A servo gearbox turns a tube chuck in both directions through this driving wheel, at up to 360 rpm and with a peak of 23.3 N m x 5 = 117 N m. Counted from the gearbox flange, its 32 mm shaft has a 40 mm shoulder at 15 mm, a key 10 mm wide standing 3 mm proud from 20 to 60 mm, and an end at 65 mm with an M12 thread for a 45 mm washer; the shaft first passes a 30 mm wall through a 110 mm hole. The driven spur gear has 90 teeth of module 3 at 20 degrees, lies between 35 and 65 mm, and its axis is 180 mm away; oil drips on the mesh, the wheel must go on without blows that would harm the gearbox's bearings, and 120 are made a year.

Centres of 180 mm with a 90-tooth gear of module 3 leave 2 x 180 / 3 - 90 = 30 teeth, a ratio of 3.

The peak tooth force is 117 / 0.045 = 2,600 N. Over 30 mm of width, with a form factor of 0.36, that bends the root with 2,600 / (30 x 3 x 0.36) = 80 MPa. 42CrMo4 carries this easily, and the hobbed teeth are induction hardened for wear.

The teeth are 32 mm wide, 1 mm more than the gear at each side, so a small axial error costs no contact. A 56 mm hub reaches back 19 mm to the shaft's shoulder and passes freely through the wall's hole.

The front face ends at 66 mm, 1 mm past the shaft, so the washer clamps the wheel and not the shaft's end. The bore is ground to 32 H7 and slides on by hand; the torque goes through a broached keyway.

The model, in CadQuery:

```python
"""Rear pinion. z = 0 is the driven gear's near face, 35 mm from the gearbox's flange; z points away from the gearbox."""

from math import acos, cos, degrees, pi, radians, sin, tan
import cadquery as cq

GEARBOX_SHAFT = 32
GEARBOX_SHOULDER = 15
GEARBOX_KEY = 10
KEYWAY_DEEP = 3.3
PINION_HUB, PINION_SEAT, PINION_OVER = 56, 35, 1  # the driven gear's near face from the gearbox's flange; the pinion is wider each side
GEAR_MODULE, GEAR_W, BACKLASH = 3, 30, 0.04  # as cut
REAR_TEETH = (90, 30)


def polar(r, angle):
    return (r * cos(radians(angle)), r * sin(radians(angle)))


def involute(plane, module, teeth, pressure=20):
    """Outline of a gear with a tooth on +x."""
    r = module * teeth / 2
    base, root, tip = r * cos(radians(pressure)), r - 1.25 * module, r + module

    def roll(radius):
        angle = acos(min(base / radius, 1))
        return tan(angle) - angle

    def half(radius):
        return degrees((pi * module / 2 - BACKLASH) / (2 * r) + roll(r) - roll(radius))

    step, middle = 360 / teeth, (base + tip) / 2
    outline = plane.moveTo(*polar(root, -half(base)))
    for at in (step * k for k in range(teeth)):
        outline = (
            outline.lineTo(*polar(base, at - half(base)))
            .threePointArc(polar(middle, at - half(middle)), polar(tip, at - half(tip)))
            .threePointArc(polar(tip, at), polar(tip, at + half(tip)))
            .threePointArc(polar(middle, at + half(middle)), polar(base, at + half(base)))
            .lineTo(*polar(root, at + half(base)))
            .threePointArc(polar(root, at + step / 2), polar(root, at + step - half(base)))
        )
    return outline.close()


def keyed_bore(start, end):
    """Keyed hub 32 H7, DIN 6885; it is pushed on by hand, which spares the gearbox's bearings."""
    plane = cq.Workplane("XY", origin=(0, 0, start))
    keyway = plane.box(
        GEARBOX_KEY, GEARBOX_SHAFT / 2 + KEYWAY_DEEP, end - start, centered=(True, False, False)
    )
    return plane.circle(GEARBOX_SHAFT / 2).extrude(end - start).union(keyway)


teeth = REAR_TEETH[1]

back, front = GEARBOX_SHOULDER - PINION_SEAT, GEAR_W + PINION_OVER
gear = involute(cq.Workplane("XY", origin=(0, 0, -PINION_OVER)), GEAR_MODULE, teeth).extrude(front + PINION_OVER)
hub = cq.Workplane("XY", origin=(0, 0, back)).circle(PINION_HUB / 2).extrude(-back)

result = gear.union(hub).cut(keyed_bore(back, front))
```
